- Task: centres a drone motor's rotor in two ball bearings and keeps it from lifting off.
- Datum: lower face of the lower bearing; z up along the axis.
- Bearings: 4 mm bore, 5.6 mm inner ring, from z = 0 to 4 mm and from 16 to 20 mm. Rotor and shaft are slid in from above by hand.
- Rotor cap: 4.00 mm bore from z = 22.5 to 27.7 mm, to be fixed for good.
- Below: a 0.3 mm shim against the lower bearing, then a DIN 6799 clip of size 3.2, 0.6 mm thick. A circuit board lies below, with its top at z = -4.4 mm.
- Loads: 6.8 N upward in flight, 7 N downward in a hard landing, up to 8,000 rpm. The propeller is driven through the cap, so the shaft carries no drive torque.
- Rain can reach it. 36,000 a year.

Rain and a running fit call for a hard stainless steel. Grade 420 is turned with stock on both seats, hardened, then ground.

The two seats differ by 0.03 mm. The journal is 3.99 mm and slides through both bearings by hand. The upper seat is 4.02 mm, and presses into the cap's 4.00 mm bore over 4.4 of its 5.2 mm; an undercut takes 0.5 mm at the collar, and the shaft's lead-in the last 0.3 mm.

Between them a 5.4 mm collar fills the 2.5 mm from upper bearing to cap. It takes the landing load onto the inner ring, and is small enough to miss the outer one.

Each seat has an undercut beside the collar, 0.5 mm wide and 0.1 mm deep. In a square corner the grinding wheel leaves a fillet, which holds bearing and cap off the collar's faces.

Lift goes the other way, through clip and shim into the lower bearing. The clip's groove is 0.65 mm wide, just under the shim. The shaft ends at -2.1 mm, 2.3 mm above the circuit board, and is 29.8 mm long.

The part in OpenSCAD (millimetres):

```openscad
// Motor shaft.

$fn = 96;

STEM_TOP = 20;
BEARING_Z = [0, 16];
BELL_SEAT_D = 4.02;
JOURNAL_D = 3.99;  // g5: the shaft slides through both bearings by hand
COLLAR_D = 5.4;
// beside the collar, where the grinding wheel would leave a fillet on each seat
UNDERCUT_W = 0.5;
UNDERCUT_T = 0.1;
GROOVE_D = 3.2;
CLIP_Z = BEARING_Z[0] - 0.9;
BELL_Z = 26.5;
BELL_WEB = 4;
BELL_PILOT_L = 1.2;
SHAFT_TOP = BELL_Z + BELL_PILOT_L;

// A profile of [radius, z] revolved about z.
module turned(points) {
    rotate_extrude() polygon(points);
}

SHAFT_PROFILE = [
    [JOURNAL_D / 2 - 0.3, CLIP_Z - 1.2],
    [JOURNAL_D / 2, CLIP_Z - 0.9],
    [JOURNAL_D / 2, CLIP_Z - 0.05],
    [GROOVE_D / 2, CLIP_Z - 0.05],
    [GROOVE_D / 2, CLIP_Z + 0.6],
    [JOURNAL_D / 2, CLIP_Z + 0.6],
    [JOURNAL_D / 2, STEM_TOP - UNDERCUT_W],
    [JOURNAL_D / 2 - UNDERCUT_T, STEM_TOP - UNDERCUT_W],
    [JOURNAL_D / 2 - UNDERCUT_T, STEM_TOP],
    [COLLAR_D / 2, STEM_TOP],
    [COLLAR_D / 2, BELL_Z - BELL_WEB],
    [BELL_SEAT_D / 2 - UNDERCUT_T, BELL_Z - BELL_WEB],
    [BELL_SEAT_D / 2 - UNDERCUT_T, BELL_Z - BELL_WEB + UNDERCUT_W],
    [BELL_SEAT_D / 2, BELL_Z - BELL_WEB + UNDERCUT_W],
    [BELL_SEAT_D / 2, SHAFT_TOP - 0.3],
    [BELL_SEAT_D / 2 - 0.3, SHAFT_TOP]
];

module shaft() {
    turned([[0, SHAFT_PROFILE[0][1]], each SHAFT_PROFILE, [0, SHAFT_TOP]]);
}

shaft();
```
